Please close the front end of a battery pocket under a toy car's floor. Apart from closing it, the piece holds the front end of the lid and a socket for the lamps.

Heights are depths below the floor's underside; sideways sizes are from the car's centre line. The pocket's long walls are 2 mm thick with inner faces at ±13.75 mm. Each has an end notch, 2 mm deep and 8.25 mm high, centred at depth 11. The lid is 2 mm thick with its underside at depth 22, and its tongue is 14 mm wide. It has to slide in and tilt a little. The socket is 9.9 mm wide and 4.8 mm high, and is centred 3.5 mm to the right, seen from the front of the car, at depth 5.5. The floor has a triangular window over this wall, 23.5 mm wide at the wall's front face and 28.7 mm at its back.

The ground is at depth 31, and 3 mm above it must stay free. The lid carries a 48 g battery and a foam pad's pressure. We build 2,000 cars a year.

I laser-cut this wall from 2 mm plywood, the depth of the notches it fits. It spans the pocket and has an 8 mm tab at each side, glued into the long walls. These tabs alone hold it: its top is level with the floor's underside, but the floor's window leaves it wood to touch only in the last 2 mm at each end.

The lid's tongue needs something under it, so the wall goes 2.5 mm lower than the lid and forms a bar there. Its lower edge is at depth 24.5, which leaves 6.5 mm to the ground. The slot above the bar is 14.5 x 2.5 mm: half a millimetre more than the tongue each way, so the lid can be tilted in.

The lamp socket passes through a 10.15 x 5.05 mm hole and is glued there. About 3 mm of wood stays above it. The two lower corners are rounded by 2 mm, as they are the lowest on the pocket.

CAD program (CadQuery, mm):

```python
"""Front wall of the battery pocket, seen from the front of the car: x from the centre line, y up from the ground, so the floor's underside is at y = 31."""

import cadquery as cq

PLY = 2
PLAY = 0.25  # in the socket's hole, for the laser beam's scatter
TAB_LEAD = 0.4  # chamfer on the corners of every tab
FLOOR_TOP = 33
FLOOR_UNDER = FLOOR_TOP - PLY
BATTERY_W = 26.5
BATTERY_D = 17.5
BAY_PLAY, LEAD_GAP = 0.5, 2.5  # at the battery's sides and in the tongue's slot; above the battery, for the foam pad and leads
BATTERY_Z = FLOOR_UNDER - LEAD_GAP - BATTERY_D / 2
BAY_HALF = BATTERY_W / 2 + BAY_PLAY
BAY_JOINT = 8
BAY_BAR = 2.5
LID_TOP = BATTERY_Z - BATTERY_D / 2
LID_UNDER = LID_TOP - PLY
BAY_MIDDLE = (LID_UNDER + FLOOR_UNDER) / 2
LID_TONGUE = 14
PH_PITCH = 2
PH_END = 1.95
PH_HEIGHT = 4.8
WAYS = {"Motor": 2, "Switch": 3, "Lamp": 4}  # no two plugs are alike
LAMP_SOCKET = (3.5, 25.5)


def mirrored(points):
    return [(-x, y) for x, y in reversed(points)]


def tab(length):
    """The corners (along, out) of a tab that goes through one sheet."""
    return [(-length / 2, 0), (-length / 2, PLY - TAB_LEAD), (TAB_LEAD - length / 2, PLY), (length / 2 - TAB_LEAD, PLY), (length / 2, PLY - TAB_LEAD), (length / 2, 0)]


def socket_width(name):
    return (WAYS[name] - 1) * PH_PITCH + 2 * PH_END


def cross_wall(bottom, top, tab_length, tab_z, corner):
    """A plate between the bay's sides, with a tab into each."""
    tabs = [(BAY_HALF + out, tab_z + along) for along, out in tab(tab_length)]
    half = [(BAY_HALF, bottom), *tabs, (BAY_HALF, top)]
    plate = cq.Workplane("XY").polyline(half + mirrored(half)).close().extrude(PLY)
    return plate.edges("|Z").edges("<Y").fillet(corner)


wall = cross_wall(LID_UNDER - BAY_BAR, FLOOR_UNDER, BAY_JOINT, BAY_MIDDLE, corner=2)

# the lid's tongue lies on this slot's lower edge
tongue_slot = (
    cq.Workplane("XY")
    .moveTo(0, LID_UNDER)
    .rect(LID_TONGUE + BAY_PLAY, PLY + BAY_PLAY, centered=(True, False))
    .extrude(PLY)
)
lamp_hole = (
    cq.Workplane("XY")
    .moveTo(*LAMP_SOCKET)
    .rect(socket_width("Lamp") + PLAY, PH_HEIGHT + PLAY)
    .extrude(PLY)
)
front = wall.cut(tongue_slot).cut(lamp_hole)

result = front
```
